This is the moving half of a prosthetic knee, joining the thigh's adapter to the hinge and to a brake rod. Positions are from the knee axis with the leg straight. A 14 mm pin on the axis turns with the head, between frame walls 36.2 mm apart; a thrust washer, 25 across and 1.5 thick, fits on each side. The rod's eye, 18 wide, hangs on a 10 mm pin 19.9 behind and 16.7 above, and pushes with up to 7.9 kN. The adapter has an M20 x 1.5 stub, 11.5 long, under a 34 mm seat, 12.5 ahead and 26 up. The knee bends 120 degrees. At straight a rubber pad lies 13.2 below, from 11.5 to 22.5 ahead, with a metal land behind it at 14; at full bend an upright pad waits 4.5 ahead, 15 to 21.5 below. Wearers weigh 125 kg. 500 a year, outdoors.

The pins' distance and parallelism set the brake's lever, so both bores are reamed in one set-up. The head is milled from 7075 plate and anodised.

It is 34 mm wide. Washers sunk 0.5 mm into each side then leave 0.1 mm of play on each side of the head. At the back it becomes a fork with an 18.2 mm gap and legs 5.4 thick. At 7.9 kN the pin presses on them with 7900 / (2 x 10 x 5.4) = 73 MPa.

A 0.3 mm shim under the seat squares the adapter. The stub's hole is 15 mm deep, with 12.5 of full thread, and still leaves about 4 mm of metal over the knee pin's bore. An M4 set screw from the front locks the stub, and an M5 from below locks the pin.

The underside slopes by 3 degrees. It meets the rubber first, and lies flat on the metal land only when the knee is pressed 3 degrees past straight. The back face is cut so that it stands upright against its pad at 120 degrees.

The part in CadQuery (millimetres):

```python
"""Knee head."""

from math import cos, radians, sin, tan
import cadquery as cq

SIDES = (-1, 1)  # inner and outer side of the leg

FULL_FLEXION = 120
OVERSTRETCH = 3  # past straight the bumpers give so far, and only then the head meets the frame
PYRAMID_AT = (12.5, 0, 11)
LEVER, LEVER_ANGLE, LUG_R = 26, 50, 9
EYE = (-LEVER * sin(radians(LEVER_ANGLE)), LEVER * cos(radians(LEVER_ANGLE)))
HEAD_HALF, HEAD_TOP, HUB_R, HEAD_FRONT = 17, EYE[1] + LUG_R, 14, 30.5
FORK_X = -11
FORK_FLOOR = -9
FORK_HALF = 14.5
FORK_GAP = 9.1
FLEXION_STOP = LUG_R - LEVER * sin(radians(LEVER_ANGLE + FULL_FLEXION))
HEAD_SOLE = [(x, x * tan(radians(OVERSTRETCH)) - HUB_R / cos(radians(OVERSTRETCH)), r) for x, r in ((-HUB_R, 13), (23.5, 1))]
STOP_SIN, STOP_COS = sin(radians(FULL_FLEXION)), cos(radians(FULL_FLEXION))
HEAD_SIDE = [
    (HEAD_FRONT, HEAD_TOP),
    ((FLEXION_STOP + HEAD_TOP * STOP_SIN) / STOP_COS, HEAD_TOP, LUG_R),
    (-HUB_R, (-HUB_R * STOP_COS - FLEXION_STOP) / STOP_SIN, 5.5),
    *HEAD_SOLE,
    (27.5, 0, 30),
]
STUB_D = 20
STUB_PITCH = 1.5
KNEE_PIN_D = 14
DAMPER_PIN_D = 10
WASHER_SEAT = 0.5
WASHER_SEAT_D = 25.2
PIN_LOCK_D, PIN_LOCK_DEPTH = 5, 9
STUB_LOCK_D, STUB_LOCK_DEPTH = 4, 10.5
STUB_HOLE_DEPTH, STUB_THREAD_L = 15, 12.5


def outline(corners):
    """A sketch through (u, v) corners; a third number rounds that corner."""
    points = [c[:2] for c in corners]
    sketch = cq.Sketch().polygon([*points, points[0]])
    for u, v, radius in (c for c in corners if len(c) > 2):
        sketch = sketch.reset().vertices(cq.NearestToPointSelector((u, v, 0))).fillet(radius)
    return sketch.reset()


head = cq.Workplane("XZ").placeSketch(outline(HEAD_SIDE)).extrude(HEAD_HALF, both=True)

# fork
head = head.cut(
    cq.Workplane(origin=(-40, 0, -30)).box(40 + FORK_FLOOR, 2 * FORK_GAP, 60, centered=(False, True, False))
)
for s in SIDES:
    head = head.cut(
        cq.Workplane(origin=(-40, s * (FORK_HALF + HEAD_HALF) / 2, -30))
        .box(40 + FORK_X, HEAD_HALF - FORK_HALF, 60, centered=(False, True, False))
    )
    head = head.cut(
        cq.Workplane("XZ", origin=(0, s * HEAD_HALF, 0)).circle(WASHER_SEAT_D / 2).extrude(s * WASHER_SEAT)
    )

# stub thread and its tap drill
stub = cq.Workplane("XY", origin=(PYRAMID_AT[0], 0, HEAD_TOP))
head = head.cut(stub.circle((STUB_D - STUB_PITCH) / 2).extrude(-STUB_HOLE_DEPTH))
head = head.cut(stub.circle(STUB_D / 2).extrude(-STUB_THREAD_L))

# knee pin and damper pin
head = head.cut(cq.Workplane("XZ").circle(KNEE_PIN_D / 2).extrude(HEAD_HALF + 1, both=True))
head = head.cut(cq.Workplane("XZ").center(*EYE).circle(DAMPER_PIN_D / 2).extrude(HEAD_HALF + 1, both=True))

# lock screws
head = head.cut(
    cq.Workplane("XY", origin=(0, 0, -HUB_R - 1)).circle(PIN_LOCK_D / 2).extrude(PIN_LOCK_DEPTH + 1)
)
head = head.cut(
    cq.Workplane("YZ", origin=(HEAD_FRONT + 1, 0, HEAD_TOP - 7))
    .circle(STUB_LOCK_D / 2)
    .extrude(-(STUB_LOCK_DEPTH + 1))
)

result = head
```
